- Carries one side of a robot's wrist where it bends, ±140° at 430°/s, while a drive shaft runs through its middle. Datum: wrist centre plane, measured outward.
- Wrist cheek: face at 70 mm, 42 mm H7 bore, four M4 threads on a 50 mm circle.
- Forearm beam: holds a thin ball bearing, 60 × 78 × 10, from 74 to 84 mm. Its outer ring is bonded in and stays; the part must come out of the bearing again for service.
- Drive shaft: 10 mm, on two ball bearings 10 × 22 × 6, as far apart as possible; a pulley hub starts at 86.8 mm.
- The wrist inside is greased; the belt outside must stay dry. A 10 × 19 × 7 lip seal is available.
- Load: about 1 kN radial at the large bearing.
- One per robot, 400 a year.

Everything happens in 23 mm of length, from 63 to 86 mm, so each diameter does two jobs. A 42 mm pilot centres the piece in the cheek, with an O-ring groove round it. Next comes a 60 mm journal, ground to k5 for a light press in the large bearing, with a 65 mm lip behind it.

The two shaft bearings sit at the extreme ends of the bore, 17 mm apart between centres, and the lip seal lies between them. Seal and O-ring together keep the grease in.

Four M4 heads are sunk inside the journal. Their 7.5 mm seats leave only 1.25 mm of wall under the bearing, which is why I choose C45. The 1 kN acts just 9 mm from the cheek face, a moment of 9 N m. Two threaded holes take jacking screws that draw the piece out. It is turned from bar, then counterbored on the mill.

The part in build123d (millimetres):

```python
"""Trunnion."""

import math
from typing import NamedTuple
from build123d import *

STOCK = 3  # machining stock on castings
LEAD_IN = 0.5
FIT = 0.02  # a pilot is this much under its H7 seat, and a bonded bearing's seat this much over its ring
JOURNAL = 0.01  # a ground journal, k5, is this much over its bearing's bore
PITCH = {3: 0.5, 4: 0.7, 5: 0.8, 6: 1, 8: 1.25, 10: 1.5, 12: 1.75, 16: 2}
TAP_DRILL = {3: 2.5, 4: 3.3, 5: 4.2, 6: 5, 8: 6.8, 10: 8.5, 12: 10.2, 16: 14}
CLEAR = {3: 3.4, 4: 4.5, 5: 5.5, 6: 6.6, 8: 9, 10: 11, 12: 13.5, 16: 18}
X, Y, Z = Vector(1, 0, 0), Vector(0, 1, 0), Vector(0, 0, 1)


def face(out, x=0, y=0, z=0):
    """The plane through (x, y, z) that looks along out."""
    return Plane((x, y, z), Y if out.X else X, out)


def radial(plane, r, angle, z):
    """The plane that looks outward from the axis of another, at radius r and height z."""
    return Plane(plane.location * Rot(0, 0, angle) * face(X, r, 0, z).location)


def spaced(count, first=0):
    return [first + 360 * k / count for k in range(count)]


def bolt_circle(d, angles):
    return [(d / 2 * math.cos(math.radians(a)), d / 2 * math.sin(math.radians(a))) for a in angles]


def seen_on(plane, source, spots):
    """Spots of one plane as they lie on a parallel one."""
    return [tuple(plane.to_local_coords(source.from_local_coords(spot)))[:2] for spot in spots]


def profile(*points):
    """Half a section in (r, z), to be revolved about z; a third number rounds that corner."""
    with BuildSketch() as sketch:
        Polygon(*[p[:2] for p in points], align=None)
        for r, z, radius in (p for p in points if len(p) > 2):
            fillet(sketch.vertices().sort_by_distance((r, z, 0))[0], radius)
    return Plane.XZ * sketch.sketch.face()


def turned(*points, on=Plane.XY):
    return on * Solid.revolve(profile(*points), 360, Axis.Z)


def wrap(circles, inset=0):
    """A closed line wound counter-clockwise round circles (u, v, r), hollow where r < 0: for each its centre, radius, first and last point."""
    circles = [(Vector(u, v), r - inset) for u, v, r in circles]
    normals = []
    for (a, ra), (b, rb) in zip(circles, circles[1:] + circles[:1]):
        turn = math.degrees(math.acos((ra - rb) / (b - a).length))
        normals.append((b - a).normalized().rotate(Axis.Z, -turn))
    return [(c, r, c + normals[k - 1] * r, c + normals[k] * r) for k, (c, r) in enumerate(circles)]


def outline(circles, inset=0):
    if len(circles) == 1:
        return Face(Wire.make_circle(circles[0][2] - inset, Plane((*circles[0][:2], 0))))
    arcs, edges = wrap(circles, inset), []
    for (centre, r, first, last), following in zip(arcs, arcs[1:] + arcs[:1]):
        edges += [Edge.make_tangent_arc(first, Z.cross(first - centre) * r, last), Edge.make_line(last, following[2])]
    return Face(Wire(edges))


def box_of(u0, u1, v0, v1, r):
    """The circles of a rectangle with round corners."""
    return [(u1 - r, v1 - r, r), (u0 + r, v1 - r, r), (u0 + r, v0 + r, r), (u1 - r, v0 + r, r)]


def prism(circles, on, height, draft=0, inset=0, edge=0):
    """An outline raised from a plane, with draft and a rounded top edge."""
    with BuildPart() as block:
        extrude(outline(circles, inset), amount=height, dir=Z, taper=draft)
        if edge:
            fillet(block.faces().sort_by(Axis.Z)[-1].edges(), edge)
    return on * block.part.solid()


class Holes(NamedTuple):
    """A pattern of holes in a face. kind: "tap", "tap through", "drill", "point" (it ends in the drill's cone), "ream", "bore"
    or "spot" (a flat seat that opens upward by above)."""
    on: Plane
    at: list
    d: float
    depth: float
    kind: str = "drill"
    above: float = 0
    fine: float = 0  # the pitch of a fine thread

    @property
    def pitch(self):
        return self.fine or PITCH[self.d]

    @property
    def core(self):
        return self.d - self.fine if self.fine else TAP_DRILL[self.d]

    @property
    def drilled(self):
        return self.depth + 3 * self.pitch if self.kind == "tap" else self.depth

    def solids(self):
        r = self.d / 2
        edge = [(r, self.above), (r, -self.depth)]
        if self.kind == "tap":
            edge += [(self.core / 2, -self.depth), (self.core / 2, -self.drilled)]
        tool = turned((0, self.above), *edge, (0, -self.drilled - 0.3 * self.d * (self.kind == "point")))
        return [place * tool for place in self.places()]

    def places(self, lift=0):
        return [self.on.location * Pos(u, v, lift) for u, v in self.at]


class Seat(NamedTuple):
    """A stepped bore: (diameter, depth) from the widest down, each mouth with a lead-in; it is cleared upward by above."""
    on: Plane
    steps: tuple
    above: float = 0

    def solids(self):
        points, top = [(0, self.above)], 0
        for k, (d, depth) in enumerate(self.steps):
            if k == 0 and self.above:
                points += [(d / 2, self.above), (d / 2, -depth)]
            else:
                points += [(d / 2 + LEAD_IN, -top), (d / 2, -top - LEAD_IN), (d / 2, -depth)]
            top = depth
        return [turned(*points, (0, -top), on=self.on)]


class Land(NamedTuple):
    """A milled flat or pocket: all within the outline is taken off down to the plane."""
    on: Plane
    circles: list
    above: float

    def solids(self):
        return [prism(self.circles, self.on, self.above)]


def machine(features):
    """Cuts the features from the part that is being built: flats and seats first, then the holes."""
    for feature in features.values():
        if not isinstance(feature, Holes):
            add(feature.solids(), mode=Mode.SUBTRACT)
    for spot in (True, False):
        holes = [s for f in features.values() if isinstance(f, Holes) and (f.kind == "spot") == spot for s in f.solids()]
        if holes:
            add(holes, mode=Mode.SUBTRACT)


class Reducer(NamedTuple):
    """A reducer with its own output bearing: the output face lies on z = 0, the input side is +z."""
    name: str
    ratio: float
    out_d: float
    body_d: float
    flange_d: float
    flange: tuple  # from, to; the second is the face that seats
    length: float
    bore: float
    case_pcd: float
    case_screw: int
    case_angles: tuple
    out_pcd: float
    out_screw: int
    out_angles: tuple
    out_t: float
    grams: int
    pin: tuple  # the dowel that clocks the output: diameter, pitch circle, angle
    crank_r: float = 0
    planet_r: float = 0
    planet_z: float = 0

    @property
    def case_bolts(self):
        return bolt_circle(self.case_pcd, self.case_angles)

    @property
    def out_bolts(self):
        return bolt_circle(self.out_pcd, self.out_angles)

    @property
    def flange_t(self):
        return self.flange[1] - self.flange[0]


J5_UNIT = Reducer("strain wave reducer, flat unit 20, 50 to 1, 25 N m", 50, 54, 64, 84, (15, 20), 23, 0, 74, 3, spaced(8, 22.5), 32, 5, spaced(6, 30), 10, 520, (4, 32, 0))
RING_GROOVE = 2.8
RING_DEPTH = 1.5
THIN_BEARING, SHAFT_BEARING, CROSS_BEARING = (60, 78, 10), (10, 22, 6), (70, 100, 13)
GEAR_SEAL = (55, 63, 5)
BEVEL_SEAL = (10, 19, 7)
J6_MODULE = 1
J6_TEETH = (14, 78)
J6_SHIFT = 0.3
J6_CENTRES = J6_MODULE * (sum(J6_TEETH) / 2 + J6_SHIFT)
BEAM_IN = 72
J5_MARK_AT = 68
WRIST_R = 69
WRIST_HUB_R = 42
WRIST_SIDE = 70
WRIST_FACE = 98
WRIST_END = 101
CHEEK_RIGHT, CHEEK_LEFT, WRIST_THROAT = -24, 44, 62
J5_FACE, CHEEK_BORE, CARTRIDGE_D, CARTRIDGE_X = 64, 42, 26, (20, 80)
J5_PILOT = (16, 26)
GEAR_SEAL_X, TRUNNION_PCD, CUP_PCD, CUP_PIN = 74.5, 50, 113, (4, 10)
EAR_T, EAR_BOLTS, SHIM, CARTRIDGE_OFFSET = 5, [(0, 17.5), (0, -17.5)], (4, 8, 0.5), 0.75
MESH_SCREW_L = 12
CARTRIDGE_EARS = [(0, 17, 6.5), (-0.5, 0, 12.8), (0, -17, 6.5), (0.5, 0, 12.8)]
EAR_SEAT = face(X, CARTRIDGE_X[1] - EAR_T - SHIM[2], -J6_CENTRES, CARTRIDGE_OFFSET)


def output_holes(unit, at, grip):
    """The clearance holes for a reducer's output screws, drilled from the side of their heads."""
    on = Plane(at.offset(-grip).origin, at.x_dir, -at.z_dir)
    return Holes(on, seen_on(on, at, unit.out_bolts), CLEAR[unit.out_screw], grip + 1)


PIN_SHANK, PIN_ROOM = {8: 6, 6: 5, 5: 4, 4: 3}, 1.5  # a diamond pin's shank by its head


def pin_hole(unit, at=Plane.XY, way=1):
    """The hole for the dowel of a reducer's output: for its shank in the link, or with way -1 for its head in the reducer."""
    d, pcd, angle = unit.pin
    on = Plane(at.origin, at.x_dir, at.z_dir * way)
    return Holes(on, seen_on(on, at, bolt_circle(pcd, [angle])), PIN_SHANK[d] if way > 0 else d, d + PIN_ROOM, "ream")


def zero_mark(on, depth=5):
    """One of the two holes that line up across a joint at its zero, and take the pins of the mastering gauge."""
    return Holes(on, [(0, 0)], 4, depth, "ream")


def spot_faces(holes, d, above=STOCK + 1):
    return Holes(holes.on, holes.at, d, 0, "spot", above)


def ports(on, spots, depth, kind="tap"):
    """Grease ports M10 x 1 for taper plugs to DIN 906."""
    return Holes(on, spots, 10, depth, kind, fine=1)


SUPPORT_Y = BEAM_IN + 2
WRIST_HOLES = output_holes(J5_UNIT, face(Y, 0, J5_FACE), J5_FACE - CHEEK_LEFT - 2)
WRIST_PORTS = [*(radial(face(X), WRIST_R + 0.5, angle, 89) for angle in (120, 240)), *(radial(face(Y), WRIST_HUB_R, angle, -J6_CENTRES) for angle in (110, 250))]


def mesh_screw_on(side):
    """The outer end of a set screw that bears squarely on the edge of an ear, near its tip."""
    centre, r, _, tip = wrap(CARTRIDGE_EARS)[0]
    out = (tip - centre) / r
    u, v, _ = tip + Z.cross(out) * 3 + out * MESH_SCREW_L
    return Plane(EAR_SEAT.from_local_coords((u, side * v, SHIM[2] + EAR_T / 2)), X, (0, out.X, side * out.Y))


MESH_SCREWS = [mesh_screw_on(side) for side in (1, -1)]
WRIST_CUTS = {
    "left face": Holes(face(Y, 0, WRIST_SIDE), [(0, 0)], 2 * WRIST_HUB_R + 4, 0, "spot", STOCK + 1),
    "J5 recess": Seat(face(Y, 0, WRIST_SIDE), ((J5_UNIT.out_d + 0.5, WRIST_SIDE - J5_FACE),)),
    "J5 pilot": Holes(WRIST_HOLES.on, [(0, 0)], J5_PILOT[0], J5_FACE - CHEEK_LEFT - 1, "ream"),  # reamed in line with the bevel room
    "screw seat": Holes(WRIST_HOLES.on, [(0, 0)], 41, 0, "spot", STOCK),
    "J5 output holes": WRIST_HOLES,
    "J5 pin hole": pin_hole(J5_UNIT, face(Y, 0, J5_FACE)),
    "J5 zero hole": zero_mark(radial(face(Y), WRIST_HUB_R + 0.5, -J5_MARK_AT, WRIST_SIDE - 8)),
    "right face": Holes(face(-Y, 0, -WRIST_SIDE), [(0, 0)], 2 * WRIST_HUB_R + 4, 0, "spot", STOCK + 1),
    "bevel room": Seat(face(-Y, 0, -WRIST_SIDE), ((CHEEK_BORE, WRIST_SIDE + CHEEK_RIGHT + 1),)),
    "trunnion holes": Holes(face(-Y, 0, -WRIST_SIDE), bolt_circle(TRUNNION_PCD, spaced(4, 45)), 4, 8.5, "tap"),
    **{f"plug hole {k + 1}": ports(on, [(0, 0)], 12) for k, on in enumerate(WRIST_PORTS)},
    **{f"grease way {k + 1}": Holes(on, [(0, 0)], 5, 28) for k, on in enumerate(WRIST_PORTS)},
    "end face": Holes(face(X, WRIST_END), [(0, 0)], 2 * WRIST_R + 6, 0, "spot", STOCK + 1),
    "gear room": Seat(face(X, WRIST_END), ((CROSS_BEARING[1], WRIST_END - WRIST_FACE), (87, 21), (GEAR_SEAL[1], WRIST_END - GEAR_SEAL_X),
                                           (GEAR_SEAL[0] + 1, WRIST_END - WRIST_THROAT + 12))),
    "ear pocket": Land(EAR_SEAT, box_of(-13.5, 13.5, -24.5, 24.5, 13), WRIST_END - EAR_SEAT.origin.X),
    "cartridge bore": Holes(EAR_SEAT, [(0, 0)], CARTRIDGE_D, EAR_SEAT.origin.X - 14, "bore"),
    "ear holes": Holes(EAR_SEAT, EAR_BOLTS, 4, 9, "tap"),
    **{f"mesh hole {k + 1}": Holes(on.offset(2), [(0, 0)], 4, MESH_SCREW_L, "tap through") for k, on in enumerate(MESH_SCREWS)},
    "cup holes": Holes(face(X, WRIST_END), bolt_circle(CUP_PCD, spaced(6, 30)), 4, 12, "tap"),
    "cup pin hole": Holes(face(X, WRIST_END), bolt_circle(CUP_PCD, [0]), CUP_PIN[0], CUP_PIN[1] / 2 + 1.5, "ream"),
}


class Stepped(NamedTuple):
    """A turned shape: steps (diameter, from, to) outside and inside, in rising order; every edge that stands out is broken."""
    outside: list
    inside: list = []
    edge: float = LEAD_IN
    mouths: tuple = (0, 0)  # radii that flare the lower and the upper end of the bore

    def points(self):
        low, high = self.outside[0][1], self.outside[-1][2]
        bore = [(d / 2, z) for d, *zs in self.inside for z in zs][::-1] or [(0, high), (0, low)]
        corners, points = [Vector(*p) for p in [(d / 2, z) for d, *zs in self.outside for z in zs] + bore], []
        flares = dict(zip((len(corners) - 1, len(corners) - len(bore)), self.mouths))
        for k, (before, here, after) in enumerate(zip(corners[-1:] + corners, corners, corners[1:] + corners[:1])):
            size = min(self.edge, (here - before).length / 2.5, (after - here).length / 2.5)
            convex = here.X and (here - before).cross(after - here).Z > 0
            broken = [here + (p - here).normalized() * size for p in (before, after)] if convex else [here]
            points += [(here.X, here.Y, flares[k])] if flares.get(k) else [(p.X, p.Y) for p in broken]
        return points


TRUNNION_IN, TRUNNION_OUT, TRUNNION_GRIP, SHAFT_SEAT, SHAFT_ROOM = 63, 86, 9, SHAFT_BEARING[1] + FIT, 17
BEVEL_SEAL_Y, TRUNNION_RING_D, TRUNNION_RING_Y = 71, CHEEK_BORE - 2 * RING_DEPTH, 66.2
TRUNNION_GROOVE = (TRUNNION_RING_D, TRUNNION_RING_Y - RING_GROOVE / 2, TRUNNION_RING_Y + RING_GROOVE / 2)
TRUNNION = Stepped([(CHEEK_BORE - FIT, TRUNNION_IN, WRIST_SIDE), (THIN_BEARING[0] + JOURNAL, WRIST_SIDE, SUPPORT_Y + THIN_BEARING[2]),
                    (65, SUPPORT_Y + THIN_BEARING[2], TRUNNION_OUT)],
                   [(SHAFT_SEAT, TRUNNION_IN, TRUNNION_IN + SHAFT_BEARING[2]), (SHAFT_ROOM, TRUNNION_IN + SHAFT_BEARING[2], BEVEL_SEAL_Y),
                    (BEVEL_SEAL[1], BEVEL_SEAL_Y, TRUNNION_OUT - SHAFT_BEARING[2]), (SHAFT_SEAT, TRUNNION_OUT - SHAFT_BEARING[2], TRUNNION_OUT)], 0.3)
TRUNNION_HOLES = Holes(face(Z, z=WRIST_SIDE + TRUNNION_GRIP), WRIST_CUTS["trunnion holes"].at, CLEAR[4], TRUNNION_GRIP + 1)
JACK_HOLES = Holes(TRUNNION_HOLES.on, bolt_circle(TRUNNION_PCD, spaced(2)), 4, TRUNNION_GRIP + 1, "tap through")  # two screws in these draw it out of its bearing
TRUNNION_CUTS = {"seats": spot_faces(TRUNNION_HOLES, 7.5, 7), "holes": TRUNNION_HOLES, "jack seats": spot_faces(JACK_HOLES, 7.5, 7), "jack holes": JACK_HOLES}


def tube(inner, outer, low, high):
    return turned((inner / 2, low), (outer / 2, low), (outer / 2, high), (inner / 2, high))


with BuildPart() as trunnion:
    revolve(profile(*TRUNNION.points()), Axis.Z)
    add(tube(TRUNNION_RING_D, CHEEK_BORE + 1, *TRUNNION_GROOVE[1:]), mode=Mode.SUBTRACT)
    machine(TRUNNION_CUTS)

result = trunnion.part
```
